Cables for a robot arm rise through the middle of its greased swivel gear. A fixed sleeve must keep grease and moving parts away from them.

Heights in mm from the underside of the base's deck, up the swivel axis:

- Deck: 25 thick, with a 75 H7 hole and four M6 threads from below on a 92 circle. The sleeve goes in from below.
- 25 to 172: a hollow shaft turns round the sleeve at up to 1,100 rpm; its smallest bore is 78.
- 174 to 184: a lip seal for a 75 shaft, in the turret, turns ±180° on the sleeve.
- 193: the turret's cable grip begins; do not touch it.
- Cables of 26, 16 and 12 pass through and twist. A plastic bush with a 66 outside diameter is pressed into the lower mouth.
- 1,200 a year.

The outside is set by the seal and the deck hole: one plain diameter of just under 75 mm serves both. It leaves 1.5 mm all round to the spinning shaft. Inside, the bush asks for 66 mm, so the wall is about 4.5 mm.

That is stout enough to stay round under the lathe tool and under the seal. The seal's lip needs a smooth, hard-wearing track, so I turn the tube from C45 steel, which can be hardened. Turning alone would not do: it leaves the steel at only about 200 HB, and the tool's fine spiral can carry grease past the lip. So the band from 172 to 185 mm above the deck's underside is induction-hardened to at least 45 HRC, then plunge-ground to Ra 0.2 to 0.8 µm. The lathe leaves 0.3 mm on the diameter there, so that the ground band ends up level with the rest of the tube. Thick-walled tube as stock avoids drilling out a solid bar.

The tube ends 191 mm above the deck's underside. It passes right through the seal and still stops 2 mm short of the turret's cable grip. The top edge must not tear the seal when the sleeve is pushed up into it. A 0.5 mm chamfer would leave the end 74 mm across, and the free lip is smaller than that. So the top 6 mm taper to 70.5 mm across, about 20° a side, with no burr. The taper starts 1 mm above the seal and, with the bore's own 0.5 mm chamfer, leaves 1.75 mm of wall at the end.

At the bottom a flange 106 mm across and 6 mm thick bears against the deck, with four 6.6 mm holes for the M6 screws. Liquid gasket between flange and deck shuts the grease in. Blackening protects the bare steel.

The model, in build123d:

```python
"""Cable tube."""

import math
from typing import NamedTuple
from build123d import *

PEDESTAL_H = 870
SHOULDER_X, SHOULDER_Z = 145, 540
ARM_L = 870
ELBOW_RISE, FOREARM_L = 210, 1025
POSE = {"swivel": 49.5, "shoulder": -49, "elbow": -49, "roll": 0, "bend": 30, "twist": 0}
BASE = Pos(0, 0, PEDESTAL_H)
TURRET = BASE * Rot(0, 0, POSE["swivel"])
ARM = TURRET * Pos(SHOULDER_X, 0, SHOULDER_Z) * Rot(0, POSE["shoulder"], 0)
ELBOW = ARM * Pos(0, 0, ARM_L) * Rot(0, -POSE["elbow"], 0)
FOREARM = ELBOW * Pos(FOREARM_L, 0, ELBOW_RISE)
WRIST = FOREARM * Rot(0, POSE["bend"], 0)
STOCK = 3
LEAD_IN = 0.5
SLOT_PLAY = 1  # either way, along the slot that takes a clocking dowel
PITCH = {3: 0.5, 4: 0.7, 5: 0.8, 6: 1, 8: 1.25, 10: 1.5, 12: 1.75, 16: 2, 20: 2.5}
CLEARANCE = {3: 3.4, 4: 4.5, 5: 5.5, 6: 6.6, 8: 9, 10: 11, 12: 13.5, 16: 17.5, 20: 22}
HEAD = {3: 5.5, 4: 7, 5: 8.5, 6: 10, 8: 13, 10: 16, 12: 18, 16: 24, 20: 30}  # ISO 4762
WASHERS = {6: (6.4, 12, 1.6), 8: (8.4, 16, 1.6), 10: (10.5, 20, 2), 20: (21, 37, 3)}  # ISO 7089, 300 HV
HERE, FLIP = Location(), Rot(180, 0, 0)


def along(axis, x=0, y=0, z=0):
    """A place whose z points along the named axis."""
    way = [int(axis[0] + "1") * (axis[1] == name) for name in "XYZ"]
    return Plane((x, y, z), (0, 1, 0) if axis[1] == "X" else (1, 0, 0), way).location


def polar(r, angle, x=0, y=0):
    return x + r * math.cos(math.radians(angle)), y + r * math.sin(math.radians(angle))


def circle_of(d, count, start=None):
    return [polar(d / 2, (180 / count if start is None else start) + k * 360 / count) for k in range(count)]


def corners(x0, x1, y0, y1):
    return [(x0, y0), (x1, y0), (x1, y1), (x0, y1)]


class Holes(NamedTuple):
    """Like holes in the face at 'at'. kind: "drill", "ream" or "tap" (d and depth are then the thread's)."""
    at: Location
    points: list
    d: float
    depth: float
    kind: str = "drill"
    through: bool = False
    counterbore: tuple = ()
    tip: float = 140  # the drill's point, in degrees
    mouth: float = 0  # chamfer of a hole that is left open

    @property
    def reach(self):
        """How deep the tap or reamer goes."""
        return self.depth + (2.2 * PITCH[self.d] if self.kind == "tap" and self.through else 0)

    @property
    def drilled(self):
        """Diameter and depth of the drill that goes first."""
        if self.kind == "tap":
            return round(self.d - PITCH[self.d] + 0.01, 1), self.reach + 2 * PITCH[self.d]
        if self.kind == "ream":
            return round(self.d - (0.3 if self.d < 13 else 0.5), 1), self.depth + 0.6
        return self.d, self.depth + self.through


class Bore(NamedTuple):
    """A round cut from 'top' down to the face at 'at'. core: what is open before; a seat is finished to size and has a lead-in."""
    at: Location
    d: float
    top: float
    core: float = 0
    seat: bool = False
    lead_in: bool = True


class Facing(NamedTuple):
    """A rectangle that is milled flat, from 'top' down to the face at 'at'."""
    at: Location
    x0: float
    x1: float
    y0: float
    y1: float
    top: float = STOCK


class Slot(NamedTuple):
    """A blind slot for a dowel in the face at 'at'. It bears along y only."""
    at: Location
    d: float
    depth: float


class Bolts(NamedTuple):
    """Cap screws across the joint face at 'at'; their heads, or their washers, bear 'grip' above it."""
    at: Location
    points: list
    m: int
    grip: float
    length: int
    washer: bool = False

    @property
    def head_z(self):
        return self.grip + (WASHERS[self.m][2] if self.washer else 0)

    def on(self, place):
        return self._replace(at=place * self.at)

    def tapped(self, through=0):
        return Holes(self.at, self.points, self.m, through or math.ceil(self.length - self.head_z + 1.6 * PITCH[self.m]), "tap", bool(through))

    def clear(self, sunk=0):
        bore = (HEAD[self.m] + (1 if self.m < 8 else 2), sunk) if sunk else ()
        return Holes(self.at * Pos(0, 0, self.grip + sunk), self.points, CLEARANCE[self.m], self.grip + sunk, "drill", True, bore)


TUBE_SEAL = (75, 95, 10)
DECK_Z = (135, 160)
SWIVEL_AT = along("+Z", z=DECK_Z[1])
CABLE_TUBE_BORE, CABLE_TUBE_L, CABLE_TUBE_FLANGE = 66, 191, (106, 6)
CABLE_TUBE_TAPER = (70.5, 6)  # leads the tube into its lip seal: diameter at the end, and length
CABLE_TUBE_BOLTS = Bolts(FLIP, circle_of(92, 4), 6, CABLE_TUBE_FLANGE[1], 16)
SHOULDER_MOTOR_Y = 30
TOWER_TOP = 474
TOWER_ANGLE = 122
SWIVEL_MODULE = 2.5
SWIVEL_TEETH = (26, 86)
TOWER = polar(SWIVEL_MODULE * sum(SWIVEL_TEETH) / 2, TOWER_ANGLE)
SWIVEL_MOTOR_AT = along("-Z", *TOWER, TOWER_TOP) * Rot(0, 0, 180)
SHOULDER_MOTOR_AT = along("-Y", SHOULDER_X, SHOULDER_MOTOR_Y, SHOULDER_Z) * Rot(0, 0, -90)
ELBOW_MOTOR_Y = 2
MOTOR_PLATE_X = (72, 90)
ELBOW_MOTOR_AT = along("-Y", y=ELBOW_MOTOR_Y) * Rot(0, 0, 180)
CASE_AT = along("+X", z=ELBOW_RISE)
ROLL_X = 205
ROLL_AT = along("+X", ROLL_X, 0, ELBOW_RISE)
MOTOR_PLATE_AT = along("+X", MOTOR_PLATE_X[0], 0, ELBOW_RISE)
SPUR_MODULE = 2


class Stage(NamedTuple):
    """A wrist motor's spur stage: teeth, where the motor stands round the forearm's axis, and the gears' rear face."""
    pinion: int
    wheel: int
    angle: float
    x: float

    @property
    def centre(self):
        return polar(SPUR_MODULE * (self.pinion + self.wheel) / 2, self.angle)


STAGES = {"roll": Stage(38, 68, 49, 144), "bend": Stage(26, 60, -37, 119), "twist": Stage(26, 38, 180, 94)}
PLUG_SIDE = {"roll": 90, "bend": 0, "twist": 90}
WRIST_MOTORS_AT = {axis: MOTOR_PLATE_AT * Pos(*stage.centre) * Rot(0, 0, PLUG_SIDE[axis]) for axis, stage in STAGES.items()}
BEVEL_MODULE, BEND_BEVEL, MITRE = 2, (28, 9), (18, 7)  # teeth, face width
SIDE_MODULE = 1.5
SIDE_TEETH = 27
IDLER_X = SIDE_MODULE * SIDE_TEETH
CROSS_X = 2 * IDLER_X


def rounded(points, r=0):
    """A polygon with round corners; a third number is that corner's own radius."""
    with BuildSketch() as sketch:
        area = sum(a[0] * b[1] - a[1] * b[0] for a, b in zip(points, [*points[1:], points[0]]))
        Polygon(*[p[:2] for p in (points if area > 0 else points[::-1])], align=None)
        for x, y, radius in [(*p, r)[:3] for p in points]:
            if radius:
                fillet(sketch.vertices().sort_by_distance((x, y, 0))[0], radius)
    return sketch.sketch


def pad(points, z0, z1, at=HERE, r=0, taper=0, edge=0, mode=Mode.ADD):
    """An outline extruded from z0 to z1, with draft, and a radius on its far edge."""
    way = Plane(at).z_dir * math.copysign(1, z1 - z0)
    face = (at * Pos(0, 0, z0) * rounded(points, r)).face()
    with BuildPart(mode=Mode.PRIVATE) as solid:
        extrude(face if z1 > z0 else -face, abs(z1 - z0), taper=taper)
        if edge:
            fillet(solid.faces().sort_by(Axis((0, 0, 0), way))[-1].edges(), edge)
    add(solid.part, mode=mode)


def turned(profile, at=HERE, r=0, mode=Mode.ADD):
    """A (radius, z) outline revolved about the z of 'at'."""
    revolve(at * Plane.XZ.location * rounded(profile, r), Axis(at), mode=mode)


def disc(d, z0, z1, at=HERE, bore=0, mode=Mode.ADD):
    turned(corners(bore / 2, d / 2, z0, z1), at, mode=mode)


def steps(z, *lands, inside=False):
    """The (radius, z) line of a stepped shaft or bore that starts at z; each land is (diameter, z of its end). Edges that stand out get a lead-in."""
    line, way = [], -1 if inside else 1
    for k, (d, end) in enumerate(lands):
        rises = [way * (d - lands[j][0]) / 2 if 0 <= j < len(lands) else math.inf for j in (k - 1, k + 1)]
        first, last = [LEAD_IN if rise > 2 else 0.3 if rise > 0.45 else 0 for rise in rises]
        line += [(d / 2 - way * first, z)] * bool(first) + [(d / 2, z + first), (d / 2, end - last)] + [(d / 2 - way * last, end)] * bool(last)
        z = end
    return line


class Turning(NamedTuple):
    """A round piece: its outside and its bore as (radius, z) lines, and the grooves outside and recesses inside as (diameter, from, to)."""
    outside: list
    inside: list = []
    grooves: list = []
    recesses: list = []

    @property
    def bore(self):
        return 2 * min(r for r, _ in self.inside)


def lathe(shape):
    turned(shape.outside + (shape.inside[::-1] or [(0, shape.outside[-1][1]), (0, shape.outside[0][1])]))
    for d, z0, z1 in shape.grooves:
        disc(d + 6, z0, z1, bore=d, mode=Mode.SUBTRACT)
    for recess in shape.recesses:
        disc(*recess, mode=Mode.SUBTRACT)


def cut_outline(cut):
    """The (radius, z) outline of a bore or hole."""
    r = cut.d / 2
    if isinstance(cut, Bore):
        mouth = [(r, cut.top - LEAD_IN), (r + LEAD_IN, cut.top)] if cut.seat and cut.lead_in else [(r, cut.top)]
        return [(0, 0), (r, 0), *mouth, (0, cut.top)]
    drill, deep = cut.drilled
    line = [(0, -deep - drill / 2 / math.tan(math.radians(cut.tip / 2))), (drill / 2, -deep)]
    line += {"tap": [(drill / 2, -cut.reach), (r, -cut.reach)], "ream": [(r, -deep)]}.get(cut.kind, [])
    if cut.counterbore:
        line += [(r, -cut.counterbore[1]), (cut.counterbore[0] / 2, -cut.counterbore[1])]
    if cut.mouth:
        line += [(line[-1][0], -cut.mouth), (line[-1][0] + cut.mouth, 0)]
    return [*line, (line[-1][0], 1.5), (0, 1.5)]


def machine(*cuts):
    """Takes facings, bores, slots and holes out of the piece."""
    cutters = []
    for cut in cuts:
        with BuildPart(mode=Mode.PRIVATE) as cutter:
            if isinstance(cut, Facing):
                pad(corners(*cut[1:5]), 0, cut.top + 0.5)
            elif isinstance(cut, Slot):
                with BuildSketch(Plane.XY.offset(-cut.depth)):
                    SlotCenterToCenter(2 * SLOT_PLAY, cut.d)
                extrude(amount=cut.depth + 1)
            else:
                turned(cut_outline(cut))
        cutters += [cut.at * Pos(*p) * cutter.part for p in (cut.points if isinstance(cut, Holes) else [(0, 0)])]
    add(cutters, mode=Mode.SUBTRACT)


CABLE_TUBE_D = TUBE_SEAL[0] - 0.04  # from z = 172 to 185, where the seal runs, induction-hardened and plunge-ground
CABLE_TUBE = Turning(steps(-CABLE_TUBE_FLANGE[1], (CABLE_TUBE_FLANGE[0], 0), (CABLE_TUBE_D, CABLE_TUBE_L))[:-2]
                     + [(CABLE_TUBE_D / 2, CABLE_TUBE_L - CABLE_TUBE_TAPER[1]), (CABLE_TUBE_TAPER[0] / 2, CABLE_TUBE_L)],
                     steps(-CABLE_TUBE_FLANGE[1], (CABLE_TUBE_BORE, CABLE_TUBE_L), inside=True))


def way(at, x=0, y=0, z=1):
    return [round(v, 6) for v in ((at * Pos(x, y, z)).position - at.position).normalized()]


MESH = {}  # turns of each shaft for one turn of the shaft that it meshes with


def meshed(name, place, teeth, mate, mate_teeth, contact):
    """Turns a gear about its axis until a gap meets its mate's tooth at the pitch point."""
    local = [(at.inverse() * contact).position for at in (place, mate)]
    angles = [math.degrees(math.atan2(p.Y, p.X)) for p in local]
    tangents = [Vector(way(at, -p.Y, p.X, 0)) for at, p in zip((place, mate), local)]
    sense = round(tangents[0].dot(tangents[1]))
    MESH[name] = sense * mate_teeth / teeth
    return place * Rot(0, 0, angles[0] + (180 - sense * angles[1] * mate_teeth) / teeth)


SHAFTS = {"swivel input": TURRET * SWIVEL_AT, "shoulder rotor": TURRET * SHOULDER_MOTOR_AT, "elbow rotor": ELBOW * ELBOW_MOTOR_AT,
          "roll input": ELBOW * ROLL_AT, "bend input": FOREARM * along("-Y"), "twist input": WRIST * along("+X", CROSS_X)}
MITRE_R, BEND_BEVEL_R = BEVEL_MODULE * MITRE[0] / 2, BEVEL_MODULE * BEND_BEVEL[0] / 2
for shaft, place, count, mate, mate_count, contact in [
    ("swivel rotor", TURRET * SWIVEL_MOTOR_AT, SWIVEL_TEETH[0], "swivel input", SWIVEL_TEETH[1], TURRET * Pos(*polar(SWIVEL_MODULE * SWIVEL_TEETH[1] / 2, TOWER_ANGLE))),
    ("bend tube", FOREARM * along("-X"), BEND_BEVEL[0], "bend input", BEND_BEVEL[0], FOREARM * Pos(-BEND_BEVEL_R, -BEND_BEVEL_R)),
    ("front cross shaft", WRIST * along("+Y", CROSS_X), MITRE[0], "twist input", MITRE[0], WRIST * Pos(CROSS_X + MITRE_R, MITRE_R)),
    ("idler", WRIST * along("+Y", IDLER_X), SIDE_TEETH, "front cross shaft", SIDE_TEETH, WRIST * Pos(1.5 * IDLER_X, 0)),
    ("rear cross shaft", WRIST * along("+Y"), SIDE_TEETH, "idler", SIDE_TEETH, WRIST * Pos(IDLER_X / 2, 0)),
    ("twist shaft", FOREARM * along("-X"), MITRE[0], "rear cross shaft", MITRE[0], FOREARM * Pos(-MITRE_R, MITRE_R)),
    *[(f"{axis} rotor", ELBOW * WRIST_MOTORS_AT[axis], stage.pinion, mate, stage.wheel, ELBOW * CASE_AT * Pos(*polar(SPUR_MODULE * stage.wheel / 2, stage.angle)))
      for (axis, stage), mate in zip(STAGES.items(), ("roll input", "bend tube", "twist shaft"))],
]:
    SHAFTS[shaft] = meshed(shaft, place, count, SHAFTS[mate], mate_count, contact)

with BuildPart() as part:
    lathe(CABLE_TUBE)
    machine(CABLE_TUBE_BOLTS.clear())

result = part.part
```
